Liquid refrigerant leaves the lowest row of a finned condenser through this tube, at up to 17.5 bar. Put the origin at the middle of the row, x along it and z up. The tube passes through 275 mm of aluminium fins with 8.15 mm collars and through the casing's sides at x ±143, whose holes are 8.24 mm. It must hold tightly in all of them, for heat and against rattling. At x −155 a 6.35 mm copper return bend enters it by 10 mm and is brazed. At the other end a union for 5/16 inch tube, which grips 14 mm, faces upward at x 188, z 40. The cart shakes when wheeled. One is fitted per condenser, 2,000 a year.

Heat transfer, brazing and a tight bend all favour soft copper. The union fixes the size at 7.94 mm, and a 0.7 mm wall leaves a 6.54 mm bore, a close brazing fit on the 6.35 mm return bend.

Running the row's tube on to the union saves a joint. It goes straight from x −155 to a single bend of 16 mm radius and then rises to z 40. The upright leg keeps 24 mm straight, enough for the union's 14 mm grip.

As bent, the tube slips through the 8.15 mm collars with 0.2 mm to spare. Once it is laced in, water pressure swells it to 8.24 mm from x −144 to 144. That stretches every collar and fills the casing's holes. The ends keep their size for brazing and for the union.

At 17.5 bar the swollen wall carries 1.75 × 7.57 / (2 × 0.67) = 10 MPa.

CAD program (OpenSCAD, mm):

```openscad
// Condenser tail.

$fn = 96;

PORT_D = 7.938;
PIPE_WALL = 0.7;
PORT_BEND = 16;
LIQUID_X = -188;
COND_X = 143;
EXPANDED_D = 8.24;
EXPANDED_X = COND_X + 1;
TUBE_END = COND_X + 12;
TAIL_RISE = 40;
EXPANDED_BORE = sqrt(pow(EXPANDED_D, 2) - 4 * PIPE_WALL * (PORT_D - PIPE_WALL));
eps = 0.01;

// A rod along the tail's path, longer by extra at both ends.
module bent(d, extra = 0) {
    bend_x = -LIQUID_X - PORT_BEND;

    translate([-TUBE_END - extra, 0, 0])
        rotate([0, 90, 0])
            cylinder(d = d, h = TUBE_END + bend_x + extra + eps);

    translate([bend_x, 0, PORT_BEND])
        rotate([90, 0, 0])
            rotate([0, 0, -90])
                rotate_extrude(angle = 90)
                    translate([PORT_BEND, 0])
                        circle(d = d);

    translate([-LIQUID_X, 0, PORT_BEND - eps])
        cylinder(d = d, h = TAIL_RISE - PORT_BEND + extra + eps);
}

// The stretch of a tube that is swelled by water pressure into the fins and the casing.
module expanded(d) {
    rotate([0, 90, 0])
        cylinder(d = d, h = 2 * EXPANDED_X, center = true);
}

difference() {
    union() {
        bent(PORT_D);
        expanded(EXPANDED_D);
    }
    bent(PORT_D - 2 * PIPE_WALL, extra = 1);
    expanded(EXPANDED_BORE);
}
```
